Please design the motor pinion for the bend axis of a robot wrist. All positions are measured from the motor's mounting face.

- Motor shaft: 11 mm diameter, ending at 30 mm, with a 4 mm parallel key.
- Mating wheel: 68 teeth, module 1, 20° pressure angle, face from 36 to 47 mm, axis 46 mm from the motor's.
- The pinion goes in with the motor, through a 28 mm hole in the motor plate.
- Another wheel turns across its end, from 50 mm on.

The motor gives 1.9 N m and runs at up to 3,400 rpm in both directions, in an oil-filled gearbox. The pinion must not creep along the shaft. Our shop cannot grind tooth flanks. Yearly need: 200.

The wheel lies beyond the end of the motor shaft, so the pinion has to reach out to it. A 46 mm centre distance with 68 teeth of module 1 leaves 24 teeth. Their tip diameter is 26 mm, which passes the 28 mm hole.

The part is 41 mm long: a plain 20 mm hub for 30 mm, then 11 mm of teeth. Set 6 mm from the motor's face, it grips 24 mm of shaft, meets the wheel over its full face and ends 3 mm short of the next wheel. The tooth force is only 1.9 / 0.012 = 158 N, so the overhang does no harm.

A broached keyway takes the torque, and a shrink fit and an M4 set screw in the hub stop creep. Over the keyway the hub keeps 2.7 mm of wall. The steel is 16MnCr5, hobbed and case-hardened, with the bore ground last. The bore is drawn at the shaft's nominal 11 mm; for the shrink fit it is ground 0.011 mm smaller than the measured shaft, and the pinion goes on warm. The teeth are cut 0.03 mm thin, because the quench moves flanks that we cannot grind.

CAD program (build123d, mm):

```python
"""Long pinion. z = 0 is the hub's end, 6 mm from the motor's mounting face; the teeth are at the far end."""

import math
from collections import namedtuple
from build123d import *

LEAD_IN = 0.5
PITCH = {3: 0.5, 4: 0.7, 5: 0.8, 6: 1, 8: 1.25, 10: 1.5, 12: 1.75, 16: 2}
KEYS = {4: (4, 2.5, 1.8), 5: (5, 3, 2.3), 6: (6, 3.5, 2.8), 8: (7, 4, 3.3)}  # DIN 6885, by width: height, depth in shaft, in hub


def polar(radius, angle, about=(0, 0)):
    return about[0] + radius * math.cos(math.radians(angle)), about[1] + radius * math.sin(math.radians(angle))


def oblong(u0, u1, v0, v1, r):
    """The four corner circles of a rounded rectangle."""
    return [(u1 - r, v0 + r, r), (u1 - r, v1 - r, r), (u0 + r, v1 - r, r), (u0 + r, v0 + r, r)]


Servo = namedtuple("Servo", "size length pilot circle screw flange shaft reach key")
SMALL = Servo(60, 140, 50, 70, 5, 7, 11, 30, 4)
PINION_TEETH = 24
PLANES = {"X": Plane.YZ, "Y": Plane.XZ, "Z": Plane.XY}


def point(axis, spot, level):
    """A spot gives the two other coordinates, in the order x, y, z."""
    xyz = list(spot[:2])
    xyz.insert("XYZ".index(axis[-1]), level)
    return Vector(*xyz)


def outward(side):
    return point(side, (0, 0), -1 if side[0] == "-" else 1)


def facing(side, spot, level):
    """A place whose z looks toward that side."""
    return Plane(point(side, spot, level), PLANES[side[-1]].x_dir, outward(side)).location


def belt(circles):
    """The arcs of a band laid anticlockwise round circles (u, v, r), as (centre, r, first angle, sweep); r < 0 is a hollow corner."""
    if len(circles) == 1:
        return [(circles[0][:2], circles[0][2], a, 180) for a in (0, 180)]
    normals = [math.degrees(math.atan2(b[1] - a[1], b[0] - a[0]) - math.acos((a[2] - b[2]) / math.dist(a[:2], b[:2]))) for a, b in zip(circles, [*circles[1:], circles[0]])]
    return [(c[:2], c[2], normals[k - 1], (normals[k] - normals[k - 1]) % 360 - 360 * (c[2] < 0)) for k, c in enumerate(circles)]


def outline(circles, axis="Z", level=0):
    arcs = [[polar(r, first + sweep * f, centre) for f in (0, 0.5, 1)] for centre, r, first, sweep in belt(circles)]
    with BuildSketch(PLANES[axis].offset(-level if axis == "Y" else level)) as sketch:
        if len(circles) == 1:
            with Locations(circles[0][:2]):
                Circle(circles[0][2])
        else:
            with BuildLine():
                for k, arc in enumerate(arcs):
                    Line(arcs[k - 1][2], arc[0])
                    if math.dist(arc[0], arc[1]) > 1e-6:
                        ThreePointArc(*arc)
            make_face()
    return sketch.sketch.face()


def prism(axis, circles, start, end, draft=0, edge=0):
    """An outline drawn from start to end along an axis, narrowing by the draft, with its far edge rounded."""
    way, face = point(axis, (0, 0), math.copysign(1, end - start)), outline(circles, axis, start)
    with BuildPart() as part:
        extrude(face if face.normal_at().dot(way) > 0 else -face, abs(end - start), taper=draft)
        if edge:
            fillet(part.faces().sort_by(Axis((0, 0, 0), way))[-1].edges(), edge)
    return part.part


def spun(points, side="+Z", spot=(0, 0)):
    """A body of revolution from points (r, level) or (r, level, corner radius)."""
    with BuildPart() as part:
        with BuildSketch(Plane.XZ) as sketch:
            with BuildLine():
                Polyline(*[p[:2] for p in points], close=True)
            make_face()
            for r, z, radius in (p for p in points if len(p) == 3):
                fillet(sketch.vertices().sort_by_distance((r, z, 0))[0], radius)
        revolve(axis=Axis.Z)
    return part.part.moved(facing(side, spot, 0))


Cut = namedtuple("Cut", "kind side start end spots d core pitch deep", defaults=(0, 0, 0, 0))


def tapped(side, start, end, d, spots, pitch=0):
    return Cut("tapped", side, start, end, spots, d, 0, pitch or PITCH[d])


def pilot(cut):
    """Diameter, depth and point angle of the drill that opens a hole."""
    depth = abs(cut.end - cut.start)
    if cut.kind == "tapped":
        return round(cut.d - cut.pitch + 0.01, 1), cut.deep or depth + 3 * cut.pitch, 140 if cut.d <= 16 else 180
    if cut.kind == "reamed":
        return cut.d - 0.2, depth + 1, 140
    return cut.d, depth, 140 if cut.kind == "drilled" else 180


def machine(cuts):
    """Takes the features out of the part that is being built."""
    tools = []
    for cut in cuts:
        if cut.kind == "milled":
            tools.append(prism(cut.side[1], cut.spots, cut.start, cut.end))
            continue
        r, depth, (drill, deep, angle) = cut.d / 2, abs(cut.end - cut.start), pilot(cut)
        mouth = [(r + LEAD_IN, 0), (r, -LEAD_IN)] if cut.kind == "bored" else [(r, 0)]
        below = [(drill / 2, -depth), (drill / 2, -deep)] if deep > depth else []
        hole = spun([(0, 0), *mouth, (r, -depth), *below, (0, -deep - round(drill / 2 / math.tan(math.radians(angle / 2)), 3))])
        tools += [hole.moved(facing(cut.side, spot, cut.start)) for spot in cut.spots]
    if tools:
        add(tools, mode=Mode.SUBTRACT)


Turned = namedtuple("Turned", "outer inner edge", defaults=((), LEAD_IN))
Teeth = namedtuple("Teeth", "module count start end")
BACKLASH = 0.03  # of the module, off each tooth


def profile(turned):
    """The half section (r, z), anticlockwise, with a chamfer on every square edge but those of relief grooves."""
    def walk(steps):
        return [p for low, s in zip([0, *(s[1] for s in steps)], steps) for p in ((s[0] / 2, low), (s[-1 if len(s) > 2 else 0] / 2, s[1]))]

    outer = turned.outer
    reliefs = {z for a, b, c in zip(outer, outer[1:], outer[2:]) if len(b) == 2 and a[0] > b[0] < c[0] for z in (a[1], b[1])}
    points, out = list(dict.fromkeys(walk(outer) + walk(turned.inner or [(0, outer[-1][1])])[::-1])), []
    for a, p, b in zip([points[-1], *points], points, [*points[1:], points[0]]):
        u, v = Vector(p) - Vector(a), Vector(b) - Vector(p)
        size = min(turned.edge, 0.4 * u.length, 0.4 * v.length)
        if p[0] and p[1] not in reliefs and size > 0.15 and u.normalized().cross(v.normalized()).Z > 0.999:
            out += [tuple(Vector(p) - u.normalized() * size)[:2], tuple(Vector(p) + v.normalized() * size)[:2]]
        else:
            out.append(p)
    return out


def flank(module, count, root, tip, thinning=BACKLASH):
    """Points (radius, angle from the tooth's middle) up one flank of a 20 degree involute tooth."""
    base = module * count / 2 * math.cos(math.radians(20))
    involute = lambda r: math.sqrt(r * r / base**2 - 1) - math.acos(base / r) if r > base else 0
    half = (math.pi / 2 - thinning) / count + involute(module * count / 2)
    low = max(base, root)
    radii = [root] * (low > root) + [low + (tip - low) * f for f in (0, 0.1, 0.35, 0.65, 1)]
    return [(r, math.degrees(half - involute(r))) for r in radii]


def cut_teeth(teeth):
    """Cuts the gaps of a spur gear in the part that is being built; a tooth lies on +x."""
    m, n = teeth.module, teeth.count
    points, edges = flank(m, n, m * (n / 2 - 1.25), m * (n / 2 + 1.2)), []
    flanks = [[(*polar(r, k * 360 / n + s * a), teeth.start) for r, a in points] for k in range(n) for s in (-1, 1)]
    for k, side in enumerate(flanks):
        edges += [Edge.make_spline([Vector(p) for p in side[-5:]]), *(Edge.make_line(p, side[-5]) for p in side[:-5])]
        if k % 2:
            edges.append(Edge.make_line(flanks[k - 1][-1], side[-1]))
        else:
            edges.append(Edge.make_three_point_arc(flanks[k - 1][0], (*polar(points[0][0], (k - 1) * 180 / n), teeth.start), side[0]))
    gaps = Face(outline([(0, 0, m * (n / 2 + 3))], "Z", teeth.start).outer_wire(), [Wire(edges)])
    extrude(gaps, teeth.end - teeth.start, dir=(0, 0, 1), mode=Mode.SUBTRACT)


def cut_keyway(bore, width, start, end):
    add(prism("Z", oblong(0, bore / 2 + KEYS[width][2], -width / 2, width / 2, 0), start, end), mode=Mode.SUBTRACT)


def lathed(turned, cuts=(), teeth=None, key=0):
    with BuildPart() as part:
        add(spun(profile(turned)))
        if teeth:
            cut_teeth(teeth)
        if key:
            cut_keyway(turned.inner[0][0], key, 0, turned.outer[-1][1])
        machine(cuts)
    return part.part


Gear = namedtuple("Gear", "blank teeth key cuts", defaults=(0, ()))


def tip(count, module=1):
    return module * (count + 2)


WRIST_SET_SCREW = (0, 9)
SHORT_PINION = Gear(Turned([(20, 16), (tip(PINION_TEETH), 27)], [(SMALL.shaft, 27)]), Teeth(1, PINION_TEETH, 16, 27), SMALL.key, [tapped("+Y", 10, 3.5, 4, [WRIST_SET_SCREW])])
LONG_PINION = Gear(Turned([(20, 30), (tip(PINION_TEETH), 41)], [(SMALL.shaft, 41)]), Teeth(1, PINION_TEETH, 30, 41), SMALL.key, SHORT_PINION.cuts)
gear = LONG_PINION

result = lathed(gear.blank, gear.cuts, gear.teeth, gear.key)
```
